- Holds a hydraulic shock absorber that ends the swing of a heavy turntable.
- Datum: the steel deck's top. The absorber lies level, 38.8 above it.
- Absorber: M33 × 1.5 thread, 83 long, with a lock nut 41 across behind the block.
- Its axis passes 356 from the turning axis. The block's front face stands 79 beyond the point where the two are closest.
- The turntable's rim, 340 in radius with its underside 51.9 above the deck, sweeps past and must not touch.
- Force along the absorber: about 15.5 kN at an overrun, from one side only.
- Two per machine, 120 a year.

The force acts 38.8 mm above the deck, so the foot sees 15.5 × 38.8 = 601 N m. A section 46 wide and 25.4 thick has 46 × 25.4² / 6 = 4,946 mm³, which gives 122 MPa. S235 yields at 225 in this thickness, so plain plate will do.

The block is plasma cut from 25.4 mm plate and welded to the deck. The M33 × 1.5 thread is cut only afterwards, so that welding can't pull the absorber out of line. The plate's thickness gives about 17 turns of thread.

The top is round about the thread. This leaves an even 6.5 mm wall round the absorber and keeps the upper part, which rises past the turntable's underside, more than 5 mm from the rim. The width also gives the 41 mm lock nut a full face.

The part in CadQuery (millimetres):

```python
"""Stop block. The origin is on the absorber's axis, in the block's front face; +x points down, to the deck's top at x = reach, and +z back toward the lock nut."""

import cadquery as cq

T5 = 4.76
T10 = 9.53
T19 = 19.05
T25 = 25.4
RING_SEAT = 16.5
RING_SPOT = T19 - RING_SEAT
ABSORBER_D = 33
STOP_W = 46
DRUM_H = 191
RIB_H = 151
DRUM_Z = T25 + T10
DECK_Z = DRUM_Z + RIB_H
SLEW_H = 57
SLEW_Z = DECK_Z + RING_SEAT
TABLE_Z = SLEW_Z + SLEW_H - RING_SPOT
BASE_STOP_Z = (DRUM_Z + DRUM_H + T5 + TABLE_Z) / 2  # the absorber's axis, midway between the top of the drum's own rim and the turntable's underside


def round_nosed(width, length):
    """Round about the origin, square at x = length."""
    return (
        cq.Workplane("XY")
        .moveTo(0, -width / 2)
        .lineTo(length, -width / 2)
        .lineTo(length, width / 2)
        .lineTo(0, width / 2)
        .threePointArc((-width / 2, 0), (0, -width / 2))
        .close()
    )


reach = BASE_STOP_Z - DECK_Z - T19
width = STOP_W

block = (
    round_nosed(width, reach)
    .extrude(T25)
    .faces(">Z")
    .workplane(origin=(0, 0, 0))
    .hole(ABSORBER_D)
)

result = block
```
